A treatment head pushes on a patient through a 12 mm rod that must slide freely, so that a load cell above it feels the push and no side load. This part guides the rod. Heights are measured down from the top face of the plate that carries it.

- The plate is 8 mm thick, with a 26 mm bore and four M4 threads on a 38 mm circle. Nothing may stand above its top face, where the rod meets the cell.
- The rod runs in two linear ball bushes, 21 mm across and 30 mm long.
- An M6 screw with a 4 mm point enters the rod's keyway at 35 mm, to stop it turning or falling out.
- A crosshead on the rod begins at 72 mm.
- Worst load, 94 mm down: 100 N sideways, with 300 N of push 19 mm off the axis. Keep each bush under 400 N.
- Near the patient's face; wiped. 200 a year.

Spacing the bushes as far apart as the room allows keeps their load down. The housing is 70 mm long, so they sit at its two ends with centres 40 mm apart. The lower one then carries 100 x 79 / 40 + 300 x 19 / 40 = 340 N.

Between them a 10 mm land, bored to 13 mm, separates the bushes. It also leaves 8.5 mm of wall for the M6 screw, where the bush seats leave only 4.5 mm.

A 25.95 mm spigot centres the part in the plate, and a flange 48 mm across and 4 mm thick takes the four screws from below. Under the flange the body is 30 mm across. There the load bends it with 14 N m, or 7 MPa, so aluminium is ample.

It is turned from 6061 bar. Both seats are 21.05 mm, which leaves a thin gap for retaining compound instead of a press fit that could tighten the bushes on the rod. Edges are chamfered and the surface is anodised for wiping.

CAD program (OpenSCAD, mm):

```openscad
// Guide housing.

$fn = 96;
eps = 0.01;

CLEAR_M4 = 4.5;
SLIP = 0.05;  // clearance on diameter: off the spigot, and added to the bush seats
LEAD_IN = 0.5;
YOKE_T = 8;
PROBE_D = 30;
PROBE_L = 70;
PROBE_SPIGOT = 26;
PROBE_FLANGE_D = 48;
PROBE_FLANGE_T = 4;
PROBE_SCREW_R = 19;
// LM12UU
BALL_BUSH_D = 21;
BALL_BUSH_L = 30;
LAND_BORE = 13;

spigot = (PROBE_SPIGOT - SLIP) / 2;
seat = (BALL_BUSH_D + SLIP) / 2;
flange = -YOKE_T - PROBE_FLANGE_T;

function xy(p) = [p[0], p[1]];
function toward(a, b, d) = a + d * (b - a) / norm(b - a);

// A closed outline; a third number chamfers that corner.
function outline(points) = let (n = len(points)) [
    for (i = [0 : n - 1])
        let (
            p = xy(points[i]),
            before = xy(points[(i + n - 1) % n]),
            after = xy(points[(i + 1) % n])
        )
        each len(points[i]) > 2
            ? [toward(p, before, points[i][2]), toward(p, after, points[i][2])]
            : [p]
];

// The half section (radius, z) of a turned piece; a third number chamfers that corner.
module turned(points) {
    rotate_extrude() polygon(outline(points));
}

difference() {
    turned([
        [seat, 0, LEAD_IN],
        [spigot, 0, LEAD_IN],
        [spigot, -YOKE_T],
        [PROBE_FLANGE_D / 2, -YOKE_T, 0.3],
        [PROBE_FLANGE_D / 2, flange, LEAD_IN],
        [PROBE_D / 2, flange],
        [PROBE_D / 2, -PROBE_L, 1],
        [seat, -PROBE_L, LEAD_IN],
        [seat, BALL_BUSH_L - PROBE_L],
        [LAND_BORE / 2, BALL_BUSH_L - PROBE_L],
        [LAND_BORE / 2, -BALL_BUSH_L],
        [seat, -BALL_BUSH_L]
    ]);

    for (a = [0 : 90 : 270])
        rotate([0, 0, a])
            translate([PROBE_SCREW_R, 0, flange - eps])
                cylinder(d = CLEAR_M4, h = PROBE_FLANGE_T + 2 * eps);

    translate([0, 0, -PROBE_L / 2])
        rotate([-90, 0, 0])
            cylinder(d = 6, h = PROBE_D);
}
```
